- Covers the fan end of a bench pump's casing. It lets cooling air in and keeps a 12 mm test finger away from fan and shaft.
- Datum: shaft axis and the casing's end face.
- Casing mouth: 91.6 mm diameter. Above it the casing is open between two posts, up to a flat deck 56 mm over the axis.
- On the deck stands a frame, up to 2.75 mm proud of the datum face, with a gap 41 mm wide. At least its lowest 5 mm must be covered.
- Fixing holes: 3.2 mm, radial, 4 mm behind the datum face, at 150° and 330°.
- Inside: an 84 mm fan whose face is 9 mm behind the datum, and a shaft end 5 mm behind it.
- Load: a push of 100 N near the centre.
- Room: 5 mm in front of the datum face.
- 40,000 a year, in air at 5 to 40 °C.

The guard needs many openings and little else, so it is moulded in PC-ABS V0, which is flame-retardant.

The grille is three rings of slots between eight spokes. At the outer face the slots are 7.5 to 8.5 mm wide, so a 12 mm finger can't pass. Its tip, tapered at 37° to a radius of 2 mm, enters by about 8.4 mm; the fan lies 12 mm behind that face, which leaves 3.6 mm. The plate is 3 mm thick, and narrower ribs stand 2.5 mm deep behind it. Together they make bars 5.5 mm deep against the 100 N push, with wide slots for the air. The deflection is to be tested; the shaft end lies 2.5 mm behind the ribs.

In the middle a blind eye with a 1.8 mm floor covers the shaft.

The back fits the mouth as a 91.2 mm spigot. Two lugs reach inward behind the fixing holes, with 2.3 mm pilots for tapping screws.

Above the round part the plate is 72 mm wide and rises to just below the deck. A tongue 38 mm wide goes 6 mm into the frame's gap. Walls have draft, and side pins form the pilots.

The part in FreeCAD (millimetres):

```python
"""Guard."""

import math
import FreeCAD as App
import Part
from FreeCAD import Vector

CYLINDER = 57  # from the middle of the motor to each cylinder's axis, along the shaft
DECK = 56  # top of the crankcase
DRAFT = 1.5
MOUTH_R = 45.8
CASE_END = CYLINDER + 30
GUARD_R, GUARD_T, GUARD_W, GUARD_EYE = 49, 3, 72, 15.5
GUARD_IN, BACK_SLOTS = 2.5, ((10.5, 19.5), (21.5, 31.8), (33.8, 43.2))  # ribs behind the grille
EYE_FLOOR, LUG_R = 1.8, 38.7
GUARD_SLOTS = ((11, 18.5), (22.5, 31), (34.5, 42))
SPOKE_W, UPRIGHT_W = 2.5, 4.5
TONGUE_W, TONGUE_H = 38, 6  # rises into the gap of the cylinder frame
GUARD_SCREW = CASE_END - 4
GUARD_ANGLES = (150, 330)
GUARD_PILOT = 2.3


def polar(r, angle, z=0):
    return Vector(r * math.cos(math.radians(angle)), r * math.sin(math.radians(angle)), z)


def peg(at, along, d, length, draft=0):
    """A round boss or hole that narrows by its draft."""
    if draft:
        return Part.makeCone(d / 2, d / 2 - length * math.tan(math.radians(draft)), length, at, along)
    return Part.makeCylinder(d / 2, length, at, along)


def outline(inset, z):
    """The plate's edge with its rounded corners, moved inwards by inset."""
    side, shoulder = GUARD_W / 2, DECK - 0.3
    tongue, top = TONGUE_W / 2, DECK + TONGUE_H
    neck_x = side + 3
    neck_y = math.sqrt((GUARD_R + 3) ** 2 - neck_x ** 2)
    neck = math.degrees(math.atan2(neck_y, neck_x))
    arcs = (  # centre, radius, start and end angle
        (neck_x, neck_y, 3 + inset, 180 + neck, 180),
        (side - 3, shoulder - 3, 3 - inset, 0, 90),
        (tongue + 1, shoulder + 1, 1 + inset, 270, 180),
        (tongue - 3, top - 3, 3 - inset, 0, 90),
        (3 - tongue, top - 3, 3 - inset, 90, 180),
        (-tongue - 1, shoulder + 1, 1 + inset, 0, -90),
        (3 - side, shoulder - 3, 3 - inset, 90, 180),
        (-neck_x, neck_y, 3 + inset, 0, -neck),
        (0, 0, GUARD_R - inset, 180 - neck, 360 + neck),
    )
    edges, last = [], None
    for x, y, r, start, end in arcs:
        a, b, c = [Vector(x, y, z) + polar(r, angle) for angle in (start, (start + end) / 2, end)]
        if last is not None and last.distanceToPoint(a) > 1e-6:
            edges.append(Part.LineSegment(last, a).toShape())
        edges.append(Part.Arc(a, b, c).toShape())
        last = c
    return Part.Wire(edges)


def sector(inner, outer, angles, gaps, z):
    """A piece of a ring between two rays, set back from each ray by its gap."""
    def corners(r):
        return (angles[0] + math.degrees(math.asin(gaps[0] / r)),
                angles[1] - math.degrees(math.asin(gaps[1] / r)))

    a, b = corners(inner)
    c, d = corners(outer)
    return Part.Wire([
        Part.LineSegment(polar(inner, a, z), polar(outer, c, z)).toShape(),
        Part.Arc(polar(outer, c, z), polar(outer, (c + d) / 2, z), polar(outer, d, z)).toShape(),
        Part.LineSegment(polar(outer, d, z), polar(inner, b, z)).toShape(),
        Part.Arc(polar(inner, b, z), polar(inner, (a + b) / 2, z), polar(inner, a, z)).toShape(),
    ])


def drafted_sector(inner, outer, angles, gaps, z, height, draft):
    """A sector that narrows from z to z + height."""
    inset = abs(height) * math.tan(math.radians(draft))
    return Part.makeLoft([
        sector(inner, outer, angles, gaps, z),
        sector(inner + inset, outer - inset, angles, [gap + inset for gap in gaps], z + height),
    ], True, True)


def grille_slots(rings, upright, z, height, draft):
    slots = []
    for inner, outer in rings:
        for angle in range(0, 360, 45):
            angles = (angle, angle + 45)
            gaps = [(upright if a % 180 == 90 else SPOKE_W) / 2 for a in angles]
            slots.append(drafted_sector(inner, outer, angles, gaps, z, height, draft))
    return slots


spigot = MOUTH_R - 0.2
plate = Part.makeLoft([outline(0, 0), outline(GUARD_T * math.tan(math.radians(DRAFT)), GUARD_T)], True, True)
guard = plate.makeFillet(2, [e for e in plate.Edges if e.CenterOfMass.z > GUARD_T - 0.01])
guard = guard.fuse(peg(Vector(0, 0, 0), Vector(0, 0, -1), 2 * spigot, GUARD_IN, DRAFT)).removeSplitter()
guard = guard.cut(grille_slots(GUARD_SLOTS, UPRIGHT_W, GUARD_T, -GUARD_T, DRAFT))
guard = guard.cut(grille_slots(BACK_SLOTS, SPOKE_W, -GUARD_IN, GUARD_IN, 1))
guard = guard.cut(peg(Vector(0, 0, GUARD_T), Vector(0, 0, -1), GUARD_EYE, GUARD_T + GUARD_IN - EYE_FLOOR, DRAFT))  # its floor keeps fingers off the shaft
for angle in GUARD_ANGLES:  # screw lugs
    lug = drafted_sector(LUG_R, spigot + 0.05, (angle - 9.5 / 2, angle + 9.5 / 2), (0, 0), 0, -(CASE_END - GUARD_SCREW + 3), 1)
    guard = guard.fuse(lug).removeSplitter()
    guard = guard.cut(peg(polar(MOUTH_R, angle, GUARD_SCREW - CASE_END), polar(-1, angle), GUARD_PILOT, MOUTH_R - LUG_R + 1))

result = guard.removeSplitter()
Part.show(result)
```
